Three slim joints of a small robot arm each need a ring that closes the view between a still part and a turning one, 59 mm across. The ring turns with a metal hub. Take the underside of the hub's disc as z = 0.

- The disc, up to 53 mm across and 5 mm thick, stands above z = 0. A 33 mm neck goes down from it.
- M2 threads in the disc: 37.6 mm circle, at 0°, 120° and 240°.
- At two of the joints, screw heads 5.7 mm across hang 1.65 mm below z = 0 at x = −17, y = ±10.
- The still part's rim ends at z = −2.2; inside a 52 mm circle, still parts stay below z = −4.
- The turning part above starts at z = 4.8 or 5.0.
- A zero mark, 2 mm wide and 0.5 mm deep, crosses the joint at −x.
- Touched by hands, otherwise unloaded; 2,400 a year.

Here the hub's disc takes up the height, so the ring is a shallow dish round it. A 1.8 mm web lies under the disc, 0.4 mm above the still rim. A 2 mm band rises from it to 6.4 mm in all and ends 0.2 to 0.4 mm under the next part.

The band is about 54.9 mm across inside at the web, which leaves 0.9 mm round the largest disc. The 1 mm round in that corner still clears the disc's edge.

PC-ABS is moulded with draft on the band, 0.6° outside and 0.8° inside, opening upward; the web's openings, 1.8 mm deep, are straight. A 33.2 mm hole centres the ring on the neck, and three 2.4 mm holes take M2 screws from below. Two 6.2 mm notches let the hanging heads through the web; the third joint just leaves them empty. One groove at −x carries the zero mark across the band.

The part in CadQuery (millimetres):

```python
"""Wrist ring. Here z = 0 is the web's lower face; the underside of the hub's disc lies at z = 1.8."""

import math
import cadquery as cq

FRAME = 6  # link plate
CLEAR = 2.4  # clearance hole

# J4 to J6, crossed-roller bearing 30 x 41 x 5
face, bore = 14, 30
ring_circle, edge_screws = 37.6, (-10, 10)
inner_shoulder = bore + 3
edge_spots = [(-(face + FRAME / 2), y) for y in edge_screws]

DRAFT = 0.6
TAPER = math.tan(math.radians(DRAFT))
SLIM_R = 29.5
RING = 7
JOINT_GAP = 0.4
RING_WALL, RING_WEB, RING_ROUND = 2, 1.8, 1  # the round lies inside, between band and web
MARK = (2, 0.5)  # zero mark: wide, deep

r = SLIM_R
wide, hole = RING - JOINT_GAP - 0.2, inner_shoulder / 2 + 0.1
lean = wide * TAPER
corner = r - RING_WALL - lean  # inside of the band, at the web

# a band, and a web at one end
ring = (
    cq.Workplane("XZ")
    .polyline([
        (hole, 0), (r - lean, 0), (r, wide),
        (r - RING_WALL, wide), (corner, RING_WEB), (hole, RING_WEB),
    ])
    .close()
    .revolve(360, (0, 0, 0), (0, 1, 0))
)
ring = (
    ring.edges("%CIRCLE")
    .filter(lambda e: abs(e.radius() - corner) < 0.01 and abs(e.Center().z - RING_WEB) < 0.01)
    .fillet(RING_ROUND)
)

ring = ring.cut(
    cq.Workplane("XY").polarArray(ring_circle / 2, 0, 360, 3).circle(CLEAR / 2).extrude(RING)
)

for x, y in edge_spots:  # notches for the heads of a foot's screws
    notch = (
        cq.Workplane("XY")
        .center(0.9 * x, 0.9 * y)
        .slot2D(0.2 * math.hypot(x, y) + 6.2, 6.2, math.degrees(math.atan2(y, x)))
        .extrude(RING_WEB)
    )
    ring = ring.cut(notch)

# zero mark on the outer side, along the whole band
mark_wide, mark_deep = MARK
mark = (
    cq.Workplane("XY", origin=(-(r - mark_deep) - 1, 0, -1))
    .box(2, mark_wide, RING + 1, centered=(True, True, False))
)

result = ring.cut(mark)
```
